One 18650 cell feeds a small floor robot. The same contact should serve at both its ends. Datum: the cell's axis, at the contact's face; mm.

- Slot in the plastic trough: 0.5 thick, 18.8 wide, floor 9.7 below the axis. The trough's walls end about 2.5 above the axis.
- Plus end: the cell's button, Ø6.6 and 1.2 high, reaches through a gap 11 wide between two shoulders, whose front is 1.6 ahead of the contact's face. The contact must meet the button, yet stay at least 0.4 behind that front, so that a reversed cell can't touch.
- Minus end: it carries a soldered coil spring, Ø4.6 inside, and keeps it centred.
- A 22 AWG wire is soldered on above the trough.
- 0.8 A running, 3.1 A for a moment at the start; cell pressed on with about 5 N.
- 400,000 a year.

One raised dimple does both jobs. It is 1 mm high, 2.4 mm across on top and 4.4 at its foot. At the plus end it meets the button and stays about 0.6 mm behind the shoulders' front. At the minus end it fits inside the 4.6 mm spring and centres it for soldering.

The part is flat apart from that, so it is stamped from 0.4 mm strip in a progressive die, which suits 400,000 a year. Brass conducts well and forms the dimple without cracking; nickel plating keeps the touching face clean and still takes solder.

The plate is 18.4 mm wide and stands on the trough's floor, so the slot alone places it. A tab 4 mm wide rises to 12 mm above the axis, clear of the plastic, with a 1.5 mm hole for the wire. Beside that hole 1 mm² of brass is left, ample for 3.1 A. Corners are rounded by 0.8 mm.

CAD program (CadQuery, mm):

```python
"""Cell contact. The origin is on the cell's axis at the back of the strip; the face, the brief's datum, is at z = 0.4. +z points to the cell, +y up."""

import cadquery as cq

WALL = 1.8  # thickness of the trough's floor
MOP_T = 1.5
TAPE_T = 1
MOP_PLATE_T = 1.2
MOP_FLOAT = 1
MOP_PLATE_Z = MOP_T + TAPE_T
MOP_BACK_Z = MOP_PLATE_Z + MOP_PLATE_T
MOP_ROOF_Z = MOP_BACK_Z + MOP_FLOAT
TROUGH_FLOOR_Z = MOP_ROOF_Z + WALL
CELL_Z = 16.2
CONTACT_T = 0.4
CONTACT_W = 18.4
CONTACT_TOP = 5
CONTACT_TAB_W = 4
CONTACT_TAB_TOP = 12
CONTACT_HOLE_D, CONTACT_HOLE_AT, CONTACT_CORNER_R, DIMPLE_D, DIMPLE_H = 1.5, 9.5, 0.8, 2.4, 1


def contact_corners():
    half, tab, foot = CONTACT_W / 2, CONTACT_TAB_W / 2, TROUGH_FLOOR_Z - CELL_Z
    side = [(half, foot), (half, CONTACT_TOP), (tab, CONTACT_TOP), (tab, CONTACT_TAB_TOP)]
    return side + [(-x, y) for x, y in reversed(side)]


dimple = cq.Workplane(obj=cq.Solid.makeCone(DIMPLE_D / 2 + DIMPLE_H, DIMPLE_D / 2, DIMPLE_H))

contact = (
    cq.Workplane("XY")
    .polyline(contact_corners())
    .close()
    .extrude(CONTACT_T)
    .edges("|Z")
    .fillet(CONTACT_CORNER_R)
    .union(dimple.translate((0, 0, CONTACT_T)))  # meets the cell's button, or centres the spring
    .cut(dimple)
    .moveTo(0, CONTACT_HOLE_AT)
    .circle(CONTACT_HOLE_D / 2)
    .cutThruAll()
)

result = contact
```
